Two pivots of a palletizing robot's levelling link each turn about an overhung pin. Distances run along the pin from the outer face of the eye that holds it.

- Eye: 30 mm bore, 30 mm long, boss about 60 mm across; four M4 threads on a 46 mm circle in its outer face.
- Bearings: a matched pair of tapered rollers, 20 mm bore, 15 mm wide each, from 39 to 69 mm. Their inner rings need a 25 mm shoulder and must be clamped endways.
- A grease seal for a 25 mm shaft rubs between 32 and 36 mm.
- Beyond the bearings 11 mm are free, under a cover.
- Load: 5 kN across the pin, midway along the bearing pair, reversing.
- Dusty hall; 300 a year.

The pin steps down from its root, 30, 25 and 20 mm, so each diameter follows from what sits on it. The 25 mm land serves twice, as the bearings' shoulder and as the seal's track. The track has to be hard and smooth, hence 42CrMo4, turned, hardened and ground.

At the foot of the 20 mm journal the moment is 5 kN x 15 mm = 75 N m, and 75,000 / 785 = 96 MPa. That leaves out the corner. No wheel can grind it sharp, and a fatigue crack would start there, so both steps and the foot of the head have a radius of 0.4 mm. It clears the bearing's 0.6 mm chamfer and the 0.8 mm one at the eye's mouth. Such a corner raises the stress about 2.4 times, to 230 MPa. That is safe for this steel, which stands some 400 MPa under reversal when quenched and tempered.

A flat head, 58 x 4 mm, stops the pin at the eye's face and takes four countersunk M4 screws, which also keep it from turning. The shank has 0.03 mm of clearance, so it goes in by hand. But the load reverses, and the screws can't hold the shank still: with 5 kN of preload each and a friction of 0.15 they hold 4 x 5 x 0.15 = 3 kN, not 5 kN. With the screws alone, the pin would knock in its eye and work them loose. So the shank is bonded into the eye with a retaining compound for slip fits, cured before the robot runs; the clearance stays. The load acts 39 mm from the eye's middle, and presses the film with 5,000 / 900 + 6 x 195,000 / 27,000 = 49 MPa at most. A film 0.015 mm thick can't be squeezed out at that, so the shank has no room to knock. The compound goes on thinly, and none may reach the seal. To come out, the pin is driven from the journal's end with the eye heated to some 250 °C; seal and bearings are then renewed.

The journal is 29.5 mm long, half a millimetre short of the pair. A washer and an M8 screw in its end therefore clamp the inner rings and not the pin. They take 10 of the 11 mm under the cover.

CAD program (build123d, mm):

```python
"""Link pin."""

from math import cos, radians, sin, tan
from typing import NamedTuple
from build123d import *

PITCH = {3: 0.5, 4: 0.7, 5: 0.8, 6: 1, 8: 1.25, 10: 1.5, 12: 1.75, 16: 2, 20: 2.5}
CLEARANCE = {3: 3.4, 4: 4.5, 5: 5.5, 6: 6.6, 8: 9, 10: 11, 12: 13.5, 16: 17.5}
TAP_DRILL = {3: 2.5, 4: 3.3, 5: 4.2, 6: 5, 8: 6.8, 10: 8.5, 12: 10.2, 16: 14, 20: 17.5}
HEAD = {3: 5.5, 4: 7, 5: 8.5, 6: 10, 8: 13, 10: 16, 12: 18, 16: 24}
COUNTERSINK = 2.24              # ISO 10642: head across, in diameters
SHIM = 0.5


def polar(r, angle, about=(0, 0)):
    return about[0] + r * cos(radians(angle)), about[1] + r * sin(radians(angle))


def ring(d, count, start=0, about=(0, 0)):
    return [polar(d / 2, start + 360 * k / count, about) for k in range(count)]


def up(z, x=0, y=0):
    return Plane((x, y, z), (1, 0, 0), (0, 0, 1))


def down(z, x=0, y=0):
    return Plane((x, y, z), (1, 0, 0), (0, 0, -1))


CRANK_BEARING, CRANK_BEARING_Z = (190, 216, 13), 60.5   # thin-section pair
CRANK_TOP = CRANK_BEARING_Z + 2 * CRANK_BEARING[2] + SHIM
REAR_BOSS_Z = 57
CAP_D, CAP_T, CAP_SCREWS = 58, 4, ring(46, 4)
PIN_D = 30
LINK_BEARING, LINK_BEARING_Z = (20, 42, 15), 18         # 32004 pair, face to face
LINK_SEAL = (25, 35, 4)


class Holes(NamedTuple):
    """Like holes that enter a face; the plane's Z points out of the metal."""
    plane: Plane
    spots: list
    d: float
    depth: float
    tap: int = 0
    thread: float = 0
    counterbore: tuple = ()
    countersink: float = 0
    point: float = 140
    ream: bool = False


def on(plane, spots):
    """Places given in the piece's X and Y, as a face that looks along -Z sees them."""
    return [(x, -y) for x, y in spots] if plane.z_dir.Z < -0.5 else spots


def tapped(plane, spots, m, thread, depth=0):
    return Holes(plane, on(plane, spots), TAP_DRILL[m], depth or thread + 3 * PITCH[m], m, thread)


def clear(plane, spots, m, depth, sunk=0, countersunk=False):
    return Holes(plane, on(plane, spots), CLEARANCE[m], depth, counterbore=(HEAD[m] + 1.5, sunk) if sunk else (), countersink=COUNTERSINK * m * countersunk)


def turned(profile):
    """A solid of revolution about Z from (radius, z) corners."""
    with BuildPart() as solid:
        with BuildSketch(Plane.XZ) as section:
            Polygon(*profile, align=None)
        revolve(section.sketch, Axis.Z)
    return solid.part


def drill(*patterns):
    for h in patterns:
        r, mouth = h.d / 2, []
        if h.tap:
            mouth = [(h.tap / 2, 0), (h.tap / 2, -h.thread)] + [(r, -h.thread)] * (h.thread < h.depth)
        elif h.counterbore:
            mouth = [(h.counterbore[0] / 2, 0), (h.counterbore[0] / 2, -h.counterbore[1]), (r, -h.counterbore[1])]
        elif h.countersink:
            mouth = [(h.countersink / 2, 0), (r, r - h.countersink / 2)]
        end = [] if h.tap and h.thread >= h.depth else [(r, -h.depth)]
        tool = turned([(0, 0), *(mouth or [(r, 0)]), *end, (0, -h.depth - r / tan(radians(h.point / 2)))])
        with Locations(*[h.plane.location * Pos(*spot) for spot in h.spots]):
            add(tool, mode=Mode.SUBTRACT)


def stepped(steps, z0=0, edge=0.5):
    """The outline of a shaft from (diameter, length) steps, with every outer edge broken."""
    profile, z = [], z0
    for k, (d, length) in enumerate(steps):
        rises = k == 0 or steps[k - 1][0] < d
        falls = k == len(steps) - 1 or steps[k + 1][0] < d
        profile += [(d / 2 - edge, z), (d / 2, z + edge)] if rises else [(d / 2, z)]
        z += length
        profile += [(d / 2, z - edge), (d / 2 - edge, z)] if falls else [(d / 2, z)]
    return profile


def shaft(steps, z0=0, edge=0.5):
    profile = stepped(steps, z0, edge)
    return turned([(0, z0), *profile, (0, profile[-1][1])])


SLIP = 0.03                     # clearance of a pin in its eye, taken off the pin; retaining compound fills it
LINK_PIN = [(CAP_D, CAP_T), (PIN_D - SLIP, CRANK_TOP - REAR_BOSS_Z), (LINK_SEAL[0], REAR_BOSS_Z - LINK_BEARING_Z - 2 * LINK_BEARING[2]),
            (LINK_BEARING[0], 2 * LINK_BEARING[2] - 0.5)]
PIN_HEAD_HOLES = clear(down(-CAP_T), CAP_SCREWS, 4, CAP_T, countersunk=True)
LINK_PIN_END = tapped(up(sum(l for d, l in LINK_PIN[1:])), [(0, 0)], 8, 20)
ROOT_R = 0.4                    # left by the wheel at the foot of the head, the land and the journal
ROOT_Z = [sum(l for d, l in LINK_PIN[1:k]) for k in (1, 2, 3)]

with BuildPart() as pin:
    add(shaft(LINK_PIN, -CAP_T))
    for z in ROOT_Z:
        fillet(pin.edges().filter_by(GeomType.CIRCLE).filter_by_position(Axis.Z, z - 0.1, z + 0.1).sort_by(SortBy.RADIUS)[0], ROOT_R)
    drill(PIN_HEAD_HOLES, LINK_PIN_END)

result = pin.part
```
